- Job: the front feeler of a 120 kg wheeled robot. It touches posts first and pushes two sliding rods back.
- Datum: the bar's middle, on its axis.
- Rods: two, 48 mm either side of the middle, running straight back. Each has a spigot of 12.04 mm, 16 mm long, and a collar of 22 mm whose face seats 14 mm behind the axis.
- Rubber sleeves: three, bore 36 mm, 72 mm long, centred at 0 and 140 mm either side. They are slid on from the ends and glued.
- Room: on full lock the front tyres come to about 200 mm from the middle on each side.
- Load: 300 N backward at either end.
- Outdoors, -25 to +60 °C, wet.
- 60 a year.

The sleeves settle the diameter: 36 mm drawn bar needs no turning along its length. I take it solid in 6061-T6, because the rods want deep seats that a thin tube can't give. At 388 mm long it weighs about 1.0 kg.

The bar ends 194 mm from the middle, 6 mm short of the steered tyres. Both ends are domed with a 16 mm radius, so they slide off a post and lead the sleeves on.

Each rod gets a flat 4 mm deep and 23 mm wide for its collar, then a 12 mm bore 19 mm deep. The spigot presses in and stops on the collar, not on the bottom. The flat starts 0.5 mm beyond the middle sleeve.

The end load bends the bar by 300 × 146 = 44 N m at a rod. Even with half the full section's strength left there, that is below 20 MPa.

The part in build123d (millimetres):

```python
"""Bumper bar. Along z, with the rods' seats toward +y."""

from build123d import *

LEAD_IN = 0.5
BUMPER_D = 36
BUMPER_HALF = 194
ROD_X = 48
ROD_D = 12
ROD_COLLAR_D = 22
ROD_SEAT = 14
ROD_SPIGOT = 16
DOWN = (Align.CENTER, Align.CENTER, Align.MAX)
CENTRE = [(0, 0)]


def back(y):
    """Looks to +y; its axes are -x and z."""
    return Plane((0, y, 0), (-1, 0, 0), (0, 1, 0))


def on(plane, spots=CENTRE):
    return [plane.location * Pos(u, v) for u, v in spots]


def outline(corners, plane=Plane.XY):
    """A face through corners (u, v), or (u, v, radius) where they are rounded."""
    with BuildSketch(plane) as shape:
        Polygon(*[corner[:2] for corner in corners], align=None)
        for u, v, radius in (corner for corner in corners if len(corner) == 3):
            fillet(shape.vertices().sort_by_distance((u, v, 0))[0], radius)
    face = shape.sketch.face()
    return face if face.normal_at().dot(plane.z_dir) > 0 else -face


def drill(plane, spots, diameter, depth):
    with Locations(*on(plane, spots)):
        Cylinder(diameter / 2, depth, align=DOWN, mode=Mode.SUBTRACT)


def sink(plane, spots, hole, mouth):
    with Locations(*on(plane, spots)):
        Cone(hole / 2, mouth / 2, (mouth - hole) / 2, align=DOWN, mode=Mode.SUBTRACT)


def seat(plane, spots, diameter, depth):
    """A bore with its lead-in."""
    drill(plane, spots, diameter, depth)
    sink(plane, spots, diameter, diameter + 2 * LEAD_IN)


radius, rods = BUMPER_D / 2, [(0, -ROD_X), (0, ROD_X)]
with BuildPart() as bar:
    revolve(outline([(0, -BUMPER_HALF), (radius, -BUMPER_HALF, radius - 2), (radius, BUMPER_HALF, radius - 2), (0, BUMPER_HALF)], Plane.XZ))
    drill(back(radius), rods, ROD_COLLAR_D + 1, radius - ROD_SEAT)
    seat(back(ROD_SEAT), rods, ROD_D, ROD_SPIGOT + 3)

result = bar.part
```
